- Job: hood-side half of the scroll casing of a boiler's flue gas fan. It admits the fumes and carries the whole fan, 1.3 kg.
- Datum: wheel axis and joint face. x runs along the outflow, z towards the hood; places are x/y. Angles run from x, anticlockwise seen from the motor.
- Hood: flat, at z 30.5. M4 screws at radius 92.5, 225°, and radius 75, 45°.
- Wheel: 114 mm across, with an 85 mm opening; lowest point at z 18.6.
- Other half: outline of quarter arcs R67.75, R74.25, R80.75 about −3.25/3.25, −3.25/−3.25, 3.25/−3.25, and R120 about −55.5/3.25 into the spigot. A rebate 2.2 mm deep runs 0.2 mm outside this outline; in the spigot it is 1.7 mm deep, takes the inner 1.05 mm of the wall and stops at x 112.2. Spring rings grip shared 11.5 mm bosses at 63/−84, −39.5/−71.7, −22.5/68.5. An ST3.5 x 13 screw comes through 4 mm at 72.5/−14.
- Flue: 60 mm spigot, axis in the joint face at y −54, ending at x 114.
- Fumes: 160 °C.
- 200,000 a year.

The shell has to guide hot gas, stand on two feet and meet its other half all round, so it is die cast in aluminium A380 with 2 mm walls and 1.5° of draft. With the joint through the spigot's axis, the half spigot leaves the die without a slide.

The inlet is a 78 mm bell, smaller than the wheel's 85 mm opening, so that it feeds the gas inside the blades. It rises 9 mm from the hood and stops 2.9 mm below the wheel. Its rim stands 0.5 mm proud of the floor and seats on the hood.

A lip 1.2 mm thick and 2 mm high locates the other half. In the spigot it moves to the inside of the wall, 0.95 mm thick and 1.5 mm high, so the 60 mm outside stays smooth.

The feet are 4.5 mm thick with 4.5 mm holes. The screw's hole is cored, tapering from 3.2 to 2.8 mm, so it needs no drilling. A side tab is cast on.

The model, in CadQuery:

```python
"""Inlet shell, drawn with the joint face on z = 0 and z towards the hood.

The last line mirrors it, so the finished part has its hood side at z = -30.5.
"""

from math import asin, cos, degrees, radians, sin, tan
import cadquery as cq

JOINT_Z, HALF, CORNER, DRAFT = 30.5, 30, 8, 1.5
WALL = 2
SIDE_Y = -84  # the straight side of the scroll
SPIRAL = 3.25  # the scroll is three quarter arcs, centred on a square of this half side
TONGUE_R, TONGUE_ARC = 120, 33
OUTLET_D = 60  # spigot for a 60/100 coaxial flue
SQUARE_X, ROUND_X, SPIGOT_X, MOUTH_X, SWELL = 30, 77, 88, 114, 0.5
BAND, BAND_END = 1.5, 92.5
LIP_T = 1.2
LIP_H = 2
LAP_T = 0.95
LAP_H = 1.5
LAP_END = 112
INLET_D = 78
BELL_H = 9
BOSS_D, BOSS_X, BOSS_ANGLE, BOSS_COLLAR, BOSS_END, BOSS_BEAD = 11.5, 63, 238, 1.6, 6.4, 0.2
REAR_BOSS_ANGLE = 105
GATE_W = 26  # flat on the band where the metal enters
EAR_AT, EAR_R, EAR_H = (72.5, -14), 5, 4
EAR_BOSS_H, EAR_PILOT = 11, (3.2, 2.8)  # cored for an ST3.5 screw: at the mouth, at the far end
FEET = ((225, 92.5, 83), (45, 75, 70))  # angle, radius of the hole, radius of the root
FOOT_W, FOOT_T, FOOT_HOLE = 13, 4.5, 4.5
FACE_Y = SIDE_Y - BAND - 0.2
TAB_X, TAB_PAD_W, TAB_OFFSET, TAB_ROOT_W, SIDE_TAB = 84.5, 16, 2, 14, ((FACE_Y, 0), (FACE_Y - 0.3, 17), (FACE_Y - 10.5, 23.5))
TAB_ROOT_T = 4.5


def polar(r, angle):
    return cq.Vector(r * cos(radians(angle)), r * sin(radians(angle)), 0)


OUTLET_Y, SCROLL_R = SIDE_Y + OUTLET_D / 2, -SIDE_Y - SPIRAL
ARCS = [((SCROLL_R - 5 * SPIRAL - TONGUE_R, SPIRAL), TONGUE_R, -TONGUE_ARC, TONGUE_ARC),  # centre, radius, start, size
        ((-SPIRAL, SPIRAL), SCROLL_R - 4 * SPIRAL, 0, 90),
        ((-SPIRAL, -SPIRAL), SCROLL_R - 2 * SPIRAL, 90, 90),
        ((SPIRAL, -SPIRAL), SCROLL_R, 180, 90)]
BOSSES = [cq.Plane(cq.Vector(BOSS_X, SIDE_Y, 0), cq.Vector(1, 0, 0), cq.Vector(0, -1, 0)).location] + [
    cq.Plane(cq.Vector(*centre) + polar(r, angle), polar(1, angle + 90), polar(1, angle)).location
    for angle, (centre, r, _, _) in ((BOSS_ANGLE, ARCS[3]), (REAR_BOSS_ANGLE, ARCS[2]))]


def turned(*profile, angle=360):
    """A solid of revolution about z, from (radius, z) points."""
    return cq.Workplane("XZ").polyline(profile).close().revolve(angle, (0, 0), (0, 1))


def joint_plan(inset, end):
    """The outline of scroll and duct at the joint, up to x = end."""
    low, high = SIDE_Y + inset, SIDE_Y + OUTLET_D - inset
    centre, r = ARCS[0][:2]
    meet = degrees(asin((high - SPIRAL) / (r - inset)))  # where the duct's inner side meets the tongue
    corner = cq.Vector(*centre) + polar(r - inset, meet)
    plan = cq.Workplane("XY").moveTo(SPIRAL, low).lineTo(end, low).lineTo(end, high).lineTo(corner.x, corner.y)
    for centre, r, start, size in [(centre, r, meet, -meet)] + ARCS[1:]:
        middle, last = (cq.Vector(*centre) + polar(r - inset, start + size * t) for t in (0.5, 1))
        plan = plan.threePointArc(middle, last)
    return plan.close()


def scroll_section(plane, r, inset):
    high, corner = HALF - inset, CORNER - inset
    lean = radians(DRAFT)
    centre = cq.Vector(r - inset - (high - corner) * tan(lean) - corner / cos(lean), high - corner, 0)
    foot = centre + polar(corner, DRAFT)
    return (
        cq.Workplane(plane)
        .moveTo(0, 0)
        .lineTo(r - inset, 0)
        .lineTo(foot.x, foot.y)
        .threePointArc(centre + polar(corner, 45 + DRAFT / 2), centre + polar(corner, 90))
        .lineTo(0, high)
        .close()
    )


def duct(inset):
    """Half of the outlet: its outer side goes from square to round, then comes the spigot."""
    r, corner, lean = OUTLET_D / 2 - inset, CORNER - inset, radians(DRAFT)
    centre = cq.Vector(corner / cos(lean) + (r - corner) * tan(lean) - r, r - corner, 0)
    square = (
        cq.Workplane("YZ", origin=(SQUARE_X, OUTLET_Y, 0))
        .moveTo(r, 0)
        .threePointArc(polar(r, 45), (0, r))
        .lineTo(centre.x, r)
        .threePointArc(centre + polar(corner, 135 - DRAFT / 2), centre + polar(corner, 180 - DRAFT))
        .lineTo(-r, 0)
        .close()
    )
    ring = (
        cq.Workplane("YZ", origin=(ROUND_X, OUTLET_Y, 0))
        .moveTo(r + SWELL, 0)
        .threePointArc((0, r + SWELL), (-r - SWELL, 0))
        .close()
    )
    spigot = (
        cq.Workplane("XY", origin=(0, OUTLET_Y, 0))
        .polyline([(ROUND_X, 0), (MOUTH_X + 1, 0), (MOUTH_X + 1, r), (SPIGOT_X, r), (ROUND_X, r + SWELL)])
        .close()
        .revolve(180, (0, 0), (1, 0))
    )
    # draft on the mouth
    slope = tan(radians(0.7))
    mouth = (
        cq.Workplane("XZ")
        .polyline([(MOUTH_X + slope, -1), (MOUTH_X + 6, -1), (MOUTH_X + 6, 40), (MOUTH_X - 40 * slope, 40)])
        .close()
        .extrude(100)
    )
    transition = cq.Solid.makeLoft([square.val(), ring.val()], True).fix()
    return cq.Workplane(obj=transition).union(spigot).cut(mouth)


def volute(inset):
    """Half of the casing as a solid: its outside, or the room inside a wall of inset."""
    body = cq.Workplane("XY")
    for centre, r, start, size in ARCS:
        plane = cq.Plane(cq.Vector(*centre), polar(1, start), polar(1, start - 90))
        body = body.union(scroll_section(plane, r, inset).revolve(size, (0, 0), (0, 1)))
    plane = cq.Plane(cq.Vector(SPIRAL, -SPIRAL, 0), cq.Vector(0, -1, 0), cq.Vector(-1, 0, 0))
    body = body.union(scroll_section(plane, SCROLL_R, inset).extrude(SPIRAL - SQUARE_X))
    return body.union(duct(inset))


def side_lug(profile, root, draft, tip=0):
    """A lug on the -y side of a shell: a (y, z) profile whose width narrows away from the joint."""
    height = HALF + 5
    top = root / 2 - height * tan(radians(draft))
    front = (
        cq.Workplane("XZ")
        .polyline([(-root / 2, 0), (root / 2, 0), (top, height), (-top, height)])
        .close()
        .extrude(120)
    )
    lug = cq.Workplane("YZ").polyline(profile).close().extrude(root, both=True).intersect(front)
    if tip:
        lug = lug.faces("<Y").edges("not |X").fillet(tip)
    return lug


def joint_band(band_h):
    """The band round scroll and duct, with a bevel above it that runs into the wall."""
    lean, bevel = band_h * tan(radians(DRAFT)), 2.5
    top = band_h + bevel

    def side(edge):
        return [(edge, 0), (edge - lean, band_h), (edge - lean - bevel, top)]

    half_width = side(OUTLET_D / 2 + BAND)
    end = (
        cq.Workplane("XZ")
        .polyline([(SPIRAL, 0), *side(BAND_END), (SPIRAL, top)])
        .close()
        .extrude(100)
    )
    band = (
        cq.Workplane("YZ", origin=(SPIRAL, OUTLET_Y, 0))
        .polyline(half_width + [(-y, z) for y, z in reversed(half_width)])
        .close()
        .extrude(BAND_END - SPIRAL)
        .intersect(end)
    )
    for centre, r, start, size in ARCS:
        plane = cq.Plane(cq.Vector(*centre), polar(1, start), polar(1, start - 90))
        sector = (
            cq.Workplane(plane)
            .polyline([(0, 0), *side(r + BAND), (0, top)])
            .close()
            .revolve(size, (0, 0), (0, 1))
        )
        band = band.union(sector)
    return band


def joint_fittings(band_h):
    """What both shells carry at the joint: the band, three half bosses and the screw's ear."""
    r = BOSS_D / 2
    gate = (
        cq.Workplane("XY", origin=(SPIRAL - SCROLL_R - 0.1, -SPIRAL, 0))
        .rect(2 * BAND, GATE_W)
        .extrude(band_h, taper=DRAFT)
    )
    rim = joint_band(band_h).union(gate)
    boss = turned((0, -1), (r + 1, -1), (r + 1, BOSS_COLLAR - 0.2), (r, BOSS_COLLAR), (r, BOSS_END - 1),
                  (r + BOSS_BEAD, BOSS_END - 0.75), (r - 0.2, BOSS_END - 0.15), (0, BOSS_END), angle=180)
    # slot in the end of the split boss
    boss = boss.cut(cq.Workplane("XY", origin=(0, 0, BOSS_END)).box(8.5, 1.6, 4))
    for place in BOSSES:
        rim = rim.union(cq.Workplane(obj=boss.val().moved(place)))
    ear = (
        cq.Workplane("XY", origin=(*EAR_AT, 0))
        .moveTo(-12, -11)
        .lineTo(EAR_R, -11)
        .lineTo(EAR_R, 0)
        .threePointArc(polar(EAR_R, 45), (0, EAR_R))
        .lineTo(-12, EAR_R)
        .close()
        .extrude(EAR_H, taper=DRAFT)
    )
    return rim.union(ear)


def foot_face(root):
    return (-root, 0), (-root - 0.5, JOINT_Z - FOOT_T)


r, bell_top, floor = INLET_D / 2, JOINT_Z - BELL_H, HALF - WALL
shell = volute(0).union(joint_fittings(1.5))

(y0, z0), (y1, z1), back = *SIDE_TAB[1:], FACE_Y + 9
pad = side_lug([(back, 0), *SIDE_TAB[:2], (y0 + 0.2, z0 + 2), (back, z0 + 2)], TAB_PAD_W, 3)
tab = side_lug([(y0, z0), (y1, z1), (y1 + 0.2, z1 + 2.2), (y0, z0 + TAB_ROOT_T), (back + 4, z0 + TAB_ROOT_T), (back + 4, z0)],
               TAB_ROOT_W, 8, 1)
shell = shell.union(pad.translate((TAB_X, 0, 0))).union(tab.translate((TAB_X + TAB_OFFSET, 0, 0)))

for angle, hole, root in FEET:
    lug = side_lug([(8 - root, 0), *foot_face(root), (8 - root, JOINT_Z - FOOT_T)], FOOT_W + 2, 2)
    foot = (
        cq.Workplane(cq.Plane(cq.Vector(0, 0, JOINT_Z - FOOT_T), polar(1, angle), cq.Vector(0, 0, 1)))
        .moveTo(root - 12, -FOOT_W / 2)
        .lineTo(hole, -FOOT_W / 2)
        .threePointArc((hole + FOOT_W / 2, 0), (hole, FOOT_W / 2))
        .lineTo(root - 12, FOOT_W / 2)
        .close()
        .extrude(FOOT_T, taper=3)
    )
    bore = cq.Solid.makeCone(FOOT_HOLE / 2, FOOT_HOLE / 2 + 0.35, FOOT_T, polar(hole, angle) + cq.Vector(0, 0, JOINT_Z - FOOT_T))
    shell = shell.union(lug.rotate((0, 0, 0), (0, 0, 1), angle + 90)).union(foot).cut(cq.Workplane(obj=bore))

mouth, end = (d / 2 for d in EAR_PILOT)
ear_boss = turned((0, 0), (EAR_R - 1, 0), (EAR_R - 1.3, EAR_BOSS_H), (0, EAR_BOSS_H))
pilot = turned((0, 0), (mouth + 0.4, 0), (mouth, 0.5), (end, EAR_BOSS_H), (0, EAR_BOSS_H))
shell = shell.union(ear_boss.translate((*EAR_AT, 0))).cut(pilot.translate((*EAR_AT, 0)))

shell = shell.cut(volute(WALL))

# lip that locates the motor shell
lip = joint_plan(0, SPIGOT_X).extrude(-LIP_H).cut(joint_plan(LIP_T, MOUTH_X).extrude(-LIP_H))
# the two lips on the inside of the spigot's wall
laps = (
    cq.Workplane("XY", origin=((SPIGOT_X + LAP_END) / 2 - 1, OUTLET_Y, 0))
    .rarray(1, OUTLET_D - 2 * WALL + LAP_T, 1, 2)
    .rect(LAP_END - SPIGOT_X + 2, LAP_T)
    .extrude(-LAP_H)
)
shell = shell.union(lip).union(laps)

# inlet bell, with a raised seat for the flue hood
shell = shell.cut(cq.Workplane("XY", origin=(0, 0, JOINT_Z)).circle(r + 6).extrude(-2 * WALL))
bell_section = (
    cq.Sketch()
    .polygon([(r + 8, JOINT_Z), (r + 0.5, JOINT_Z), (r, bell_top), (r + WALL - 0.3, bell_top),
              (r + WALL + 0.4, floor), (r + 8, floor), (r + 8, JOINT_Z)])
    .vertices(cq.selectors.NearestToPointSelector((r + 0.5, JOINT_Z, 0)))
    .fillet(4)
    .reset()
    .vertices(cq.selectors.NearestToPointSelector((r + WALL + 0.4, floor, 0)))
    .fillet(2)
    .reset()
)
bell = cq.Workplane("XZ").placeSketch(bell_section).revolve(360, (0, 0), (0, 1))
shell = shell.union(bell)

result = cq.Workplane(obj=shell.mirror("XY").val().fix())
```
